An M12 bolt fixes a steel box beam, 40 mm wide with 3 mm walls, sideways to the vehicle's crossmember, and tightening it must not crush the hollow beam. The bolt's head is 18 mm across flats and its clamping force is about 28 kN. From the outside it passes a 20.25 mm hole in the outer wall, then a 13 mm hole in the inner wall, which lies against the crossmember. The part that bridges the beam has to share the wheels' load between both walls. It sits in mud and is painted with the beam. Eight go into each vehicle, 96 a year.

A piece of thick tube does the whole job. It goes in through the outer wall and butts against the inside of the inner wall, so the bolt squeezes tube, inner wall and crossmember, and leaves the hollow section alone.

The outside is 20 mm, to slip into the outer hole, and the bore is 13 for the bolt. That leaves 181 mm² of steel: 28,000 / 181 = 155 MPa, well under what S355 bears.

From the inner wall to the beam's outer face is 37 mm. I make the sleeve 39 long, so it stands 2 mm proud. The bolt's head then bears on the sleeve and not on the wall, and there is an edge to weld round. The weld ties the sleeve to the outer wall, which brings that wall into the load. Sawing to length is all the shaping it needs.

The model, in CadQuery:

```python
"""Beam sleeve. Carries a crossmember's bolt through the beam, so that both walls take the load."""

import cadquery as cq

BEAM_W = 40
BEAM_WALL = 3
SLEEVE_D, SLEEVE_BORE, SLEEVE_L = 20, 13, BEAM_W - BEAM_WALL + 2

bore = SLEEVE_BORE
outside = SLEEVE_D
height = SLEEVE_L

ring = cq.Workplane("XY").circle(outside / 2).circle(bore / 2).extrude(height)

result = ring
```
